- Plain bearing for the tilting cradle of a heavy welding positioner. Sixteen are needed a year.
- Two bushes sit in each steel boss, one from either end. The boss is 301 mm long and 293 mm across, with a seat at each end 199.91 mm in diameter and 116 mm deep.
- A steel journal of 179.7 mm runs through both.
- At the boss's inner end the cradle's flat side passes 12.5 mm away as drawn. Boss and cradle belong to welded frames, so the true gap differs from machine to machine. The cradle must be kept from rubbing on the boss and needs 0.5 mm of float.
- Load: up to 610 kN on the pair. Motion: 135° back and forth at 0.13 rpm.
- Grease enters the boss midway between the seats.

Slow, heavy swinging under grease suits phosphor bronze. The bore is 180 mm, with 0.3 mm of play before the press fit closes it a little. About 122 mm of it bears, so two bushes see 610,000/(2 x 122 x 180) = 14 MPa on average. Even if one took everything it would be 28 MPa.

The outside is 200 mm, 0.09 mm over its seat, so it is pressed in and stays put. The body is 112 mm long in a 116 mm seat, so the flange stops it and not the seat's floor. Between the two bushes 77 mm of the boss stays open as a grease chamber.

A flange 260 mm across and 12 mm thick takes the cradle's side thrust and leaves the 0.5 mm float, if the gap is as drawn. Welded frames vary by more than that float, so the two inner flanges are left thick and faced last, to the gap measured on their machine less 0.5 mm. The outer bush doesn't need this thrust face, but one shape for all four is simpler. It is turned, with 1 mm chamfers that lead it into the seat and the journal into the bore.

The model, in CadQuery:

```python
"""Trunnion bush."""

import cadquery as cq

LEAD_IN = 1  # chamfer on turned edges
BUSH_D = 200
PIN_D = 180
BUSH_L = 112
BUSH_FLANGE_D = 260
BUSH_FLANGE_T = 12  # for the gap as drawn; the inner flanges are turned thicker and faced to suit the welded frame


def turned(profile):
    """An outline of (radius, z), revolved about Z."""
    return cq.Workplane("XZ").polyline(profile).close().revolve(360, (0, 0), (0, 1))


bore, seat, flange, c = PIN_D / 2, BUSH_D / 2, BUSH_FLANGE_D / 2, LEAD_IN

result = turned([
    (bore + c, -BUSH_FLANGE_T),
    (flange - c, -BUSH_FLANGE_T),
    (flange, c - BUSH_FLANGE_T),
    (flange, 0),
    (seat, 0),
    (seat, BUSH_L - c),
    (seat - c, BUSH_L),
    (bore + c, BUSH_L),
    (bore, BUSH_L - c),
    (bore, c - BUSH_FLANGE_T),
])
```
